A drone's motor pod has a moulded shell, open at the top. This part closes the opening around the motor against rain. Heights count from the arm's axis, x outward from the rotor's axis.

- The shell's rim lies at 29.8 mm, with a 2.5 mm wall. Its outer corners (x, ±y) are (68.5, 25.1), (28.1, 62.5), (−32.1, 62.5) and (−66, 37).
- The fixed motor base is 100 mm across, from 30 to 38 mm high.
- The turning bell, 114 mm across, begins at 42 mm.
- A 66 mm wide mounting plate lies at 22 to 30 mm and runs inward to the arm.
- A lamp housing begins at x = −62.
- Shell and this part come off together, downward.
- Rain, sun, propeller wash; 200 a year.

The opening has a faceted edge outside and a round one inside, with a lamp and a plate on the arm's side. I print the part in PA12, which follows all of that without a tool.

A spigot 1.8 mm thick reaches 3.5 mm down into the shell with 0.2 mm of play. It locates the part and gives the glue its area, so both come off as one.

Above the rim the sides lean inward and end at 40 mm, 2 mm under the turning bell. The roof is 2.5 mm thick. The walls measure 2.5 mm level at the rim, which is 1.7 to 2 mm square to their slope, and grow to 3.5 mm under the roof. A 103 mm hole leaves 1.5 mm around the motor base; at its narrowest the roof beside it is 3.5 mm wide.

Toward the arm the collar stops 0.5 mm before the lamp housing, and a 66.8 mm wide gap lets the mounting plate through.

That gap stays open above the plate, 12 mm long at its middle between motor base and lamp housing. Rain that falls there would run off the plate's edges into the shell, and the collar can't reach over the plate, because it comes off downward. So I ask the mounting plate's designer for a block of closed-cell foam, 68 mm wide and 10 mm high, glued on the plate from the motor base to the lamp housing, with a slit for the lamp's lead. The opening is closed only with that block in place; the collar's gap squeezes it by 0.6 mm on each side. Along the motor base it needs a rim 3 mm wide and 1 mm higher: the base ends 2 mm below the roof, and its vents would lead the rain into the shell. So the rain runs off over the collar's roof instead. The block ends 2 mm under the bell, its rim 1 mm, and the collar's roof slides past it.

CAD program (build123d, mm):

```python
"""Pod collar."""

import math
from functools import cache
from build123d import *

MOUNT_HALF = 33
SHELL_WALL = 2.5
SHELL_HALF = 37
POD_FLOOR = -32
POD_SEAM = 29.8
POD_TOP = 40
POD_LEVELS = {POD_FLOOR: [(50, 18), (30, 27), (-32, 27), (-66, 25), (-122.6, 25)],
              -17: [(58, 21), (31, 42), (-32, 42), (-66, 36.3), (-123.3, 36.3)],
              23: [(68.3, 25), (28, 62.3), (-32, 62.3), (-66, 36.9), (-123.9, 36.9)],
              POD_SEAM: [(68.5, 25.1), (28.1, 62.5), (-32.1, 62.5), (-66, SHELL_HALF), (-124, SHELL_HALF)],
              POD_TOP: [(57, 22), (24, 55), (-26, 55), (-60, SHELL_HALF), (-124, SHELL_HALF)]}
LAMP_X = (-118, -62)
Z = Vector(0, 0, 1)
CUT = Mode.SUBTRACT


def corners(x0, y0, x1, y1, r=0):
    return [(x0, y0, r), (x1, y0, r), (x1, y1, r), (x0, y1, r)]


def outline(points):
    """The face inside corners (x, y) or (x, y, radius)."""
    spots, runs = [Vector(p[0], p[1]) for p in points], []
    for k, p in enumerate(spots):
        r = points[k][2] if len(points[k]) > 2 else 0
        a, b = (spots[k - 1] - p).normalized(), (spots[(k + 1) % len(spots)] - p).normalized()
        half = math.radians(a.get_angle(b)) / 2
        runs.append((p + a * (r / math.tan(half)), p + (a + b).normalized() * (r / math.sin(half) - r), p + b * (r / math.tan(half))) if r else (p,))
    edges = []
    for run, after in zip(runs, runs[1:] + runs[:1]):
        if len(run) == 3:
            edges.append(Edge.make_three_point_arc(*run))
        if (after[0] - run[-1]).length > 1e-6:
            edges.append(Edge.make_line(run[-1], after[0]))
    face = Face(Wire(edges))
    return face if face.normal_at().Z > 0 else -face


def inset(points, by):
    """Corners moved inward by a wall's thickness; they run anticlockwise."""
    spots, moved = [Vector(p[0], p[1]) for p in points], []
    for k, p in enumerate(spots):
        a, b = (p - spots[k - 1]).normalized(), (spots[(k + 1) % len(spots)] - p).normalized()
        q = p + Z.cross(a + b) * (by / (1 + a.dot(b)))
        r = points[k][2] if len(points[k]) > 2 else 0
        moved.append((q.X, q.Y, r - math.copysign(1, a.cross(b).Z) * by if r else 0))
    return moved


def slab(points, low, high, plane=Plane.XY, mode=Mode.ADD):
    extrude(plane.offset(low) * outline(points), amount=high - low, dir=plane.z_dir, mode=mode)


def posts(d, points, way, length, mode=Mode.ADD):
    add([Solid.make_cylinder(d / 2, length, Plane(p, z_dir=way)) for p in points], mode=mode)


def holes(d, points, way, depth, mouth=0):
    """Holes from the points, with a countersink or lead-in of that diameter."""
    posts(d, points, way, depth, CUT)
    if mouth:
        add([Solid.make_cone(mouth / 2, d / 2, (mouth - d) / 2, Plane(p, z_dir=way)) for p in points], mode=CUT)


def pod_outline(z, wall=0):
    return inset([(x, -y) for x, y in reversed(POD_LEVELS[z])] + POD_LEVELS[z], wall)


def pod_body(low, high, wall=0):
    """The faceted pod between two of its levels, or the room in it."""
    shift = {POD_FLOOR: wall, POD_TOP: -wall}
    return Solid.make_loft([(Plane.XY.offset(z + shift.get(z, 0)) * outline(pod_outline(z, wall))).outer_wire() for z in POD_LEVELS if low <= z <= high], ruled=True)


@cache
def make_pod_collar():
    with BuildPart() as collar:
        slab(pod_outline(POD_SEAM, SHELL_WALL + 0.2), POD_SEAM - 3.5, POD_SEAM + 1.5)
        slab(pod_outline(POD_SEAM, SHELL_WALL + 2), POD_SEAM - 3.5, POD_SEAM + 1.5, mode=CUT)  # spigot
        add(pod_body(POD_SEAM, POD_TOP) - pod_body(POD_SEAM, POD_TOP, SHELL_WALL))
        slab(corners(-130, -50, LAMP_X[1] + 0.5, 50), 0, POD_TOP, mode=CUT)
        slab(corners(-70, -MOUNT_HALF - 0.4, 0, MOUNT_HALF + 0.4), 0, POD_TOP, mode=CUT)  # passes the mounting plate; a foam block on the plate fills it
        holes(103, [(0, 0, POD_TOP)], -Z, 2 * SHELL_WALL)
    return collar.part


result = make_pod_collar()
```
